- One of three planet gears in an actuator's 4:1 reduction.
- Meshes with a hardened steel sun and a glass-filled nylon ring: module 1, 20° teeth, 21 and 63 of them, centre distance 21 mm.
- Datum: the carrier's front face, measured forward. Ring teeth from 1.5 to 9.5, sun teeth from 1 to 12.5.
- Turns on a 6 mm steel pin fixed in the carrier. The pin's 9 mm head starts at 9.5 and keeps the gear on.
- Speed on the pin: about 1,010 rpm, intermittent, greased for life.
- Stall: 34 N on the pin, 17 N on each mesh. At rated load the pin carries 8.4 N.
- The carrier with its planets is pushed forward, unseen, into ring and sun.
- 4,500 a year.

Centre distance and sun fix the gear at 21 teeth. The loads are light: 17 N on each mesh, on an 8 mm face. Sharp tooth roots would be only 1.6 mm thick: 16 N across the tooth, 2.1 mm above its foot, gives 6 x 16 x 2.1 / (8 x 1.6²) = 10 MPa, before the notch is counted. Cracks start at such corners, so the roots have a 0.3 mm radius, which the sun's tips still clear. The worst section then lies in the radius, 1.65 mm thick and 1.9 mm below the load: 6 x 16 x 1.9 / (8 x 1.65²) = 8.4 MPa. So mild a notch adds about 40%, which makes 12 MPa. Acetal then carries the load, runs quietly against steel, and needs no separate bush. On the pin the pressure at rated load is 8.4 / (6 x 9.2) = 0.15 MPa at 0.32 m/s.

At 4,500 a year I mould it, teeth included. Even walls matter for tooth accuracy, so the gear has a rim about 2 mm thick under the teeth, a 2.4 mm web in the middle, and a 10 mm hub, with 0.6 mm fillets between.

The hub is 9.2 long against the 9.5 between carrier and pin head, which leaves 0.3 of float. It stands 1.2 past the teeth on the carrier's side, so only the hub rubs there. The tooth tips are bevelled at the front face to find the ring and sun. The bore is 6.2.

CAD program (CadQuery, mm):

```python
"""Planet. Origin on the pin's axis, in the gear's front face; Z runs back toward the carrier, against the brief's measure."""

import math
import cadquery as cq

MODULE = 1
PLANET_TEETH = 21
BACKLASH = 0.08
PLANET_L = 9.2
PLANET_W = 8
PLANET_HUB_D = 10
PLANET_RIM_BORE = 14.5
PLANET_WEB = 2.4
TOOTH_LEAD_IN = 0.8
TOOTH_ROOT_R = 0.3  # a sharp root would start cracks
PLANET_PIN_D = 6


def polar(radius, angle):
    return radius * math.cos(math.radians(angle)), radius * math.sin(math.radians(angle))


def turned(*contour):
    """The solid between the axis and a contour of (diameter, z) points, revolved about Z."""
    points = [(0, contour[0][1]), *((d / 2, z) for d, z in contour), (0, contour[-1][1])]
    return cq.Workplane("XZ").polyline(points).close().revolve(360, (0, 0, 0), (0, 1, 0))


def gear_outline(teeth, tip_d, root_d, thinning):
    """Involute spur teeth of 20 degrees, the first on +X."""
    pitch_r = MODULE * teeth / 2
    base_r = pitch_r * math.cos(math.radians(20))
    involute = lambda r: math.tan(math.acos(base_r / r)) - math.acos(base_r / r)
    half = lambda r: math.degrees((math.pi * MODULE / 2 - thinning) / 2 / pitch_r + involute(pitch_r) - involute(max(r, base_r)))
    tip_r, root_r, step = tip_d / 2, root_d / 2, 360 / teeth
    mid_r = 0.6 * base_r + 0.4 * tip_r
    outline = cq.Workplane("XY").moveTo(*polar(root_r, -half(root_r)))
    for at in (k * step for k in range(teeth)):
        outline = (
            outline
            .lineTo(*polar(base_r, at - half(base_r)))
            .threePointArc(polar(mid_r, at - half(mid_r)), polar(tip_r, at - half(tip_r)))
            .threePointArc(polar(tip_r, at), polar(tip_r, at + half(tip_r)))
            .threePointArc(polar(mid_r, at + half(mid_r)), polar(base_r, at + half(base_r)))
            .lineTo(*polar(root_r, at + half(root_r)))
            .threePointArc(polar(root_r, at + step / 2), polar(root_r, at + step - half(root_r)))
        )
    return outline.close()


tip_d, pocket, bore = MODULE * (PLANET_TEETH + 2), (PLANET_W - PLANET_WEB) / 2, PLANET_PIN_D + 0.2
blank_d = tip_d + 0.2
blank = turned((blank_d - 2 * TOOTH_LEAD_IN, 0), (blank_d, TOOTH_LEAD_IN), (blank_d, PLANET_W))
planet = gear_outline(PLANET_TEETH, tip_d, tip_d - 4.5 * MODULE, BACKLASH).extrude(PLANET_W).intersect(blank)

# the teeth's root corners are the lengthwise edges nearest to the axis, two to a tooth
lengthwise = planet.edges("|Z").sort(lambda edge: math.hypot(edge.Center().x, edge.Center().y))
planet = lengthwise[:2 * PLANET_TEETH].fillet(TOOTH_ROOT_R)

for face, web, hub_end in ((0, pocket, 0), (PLANET_W, PLANET_W - pocket, PLANET_L)):
    planet = (
        planet
        .cut(turned((PLANET_RIM_BORE, face), (PLANET_RIM_BORE - 0.2, web)))
        .union(turned((PLANET_HUB_D, hub_end), (PLANET_HUB_D + 0.2, web)))
    )
    planet = planet.edges("%CIRCLE").filter(lambda edge: abs(edge.Center().z - web) < 0.01).fillet(0.6)

planet = planet.cut(turned((bore + 0.8, 0), (bore, 0.4), (bore, PLANET_L - 0.3), (bore + 0.6, PLANET_L)))

result = planet
```
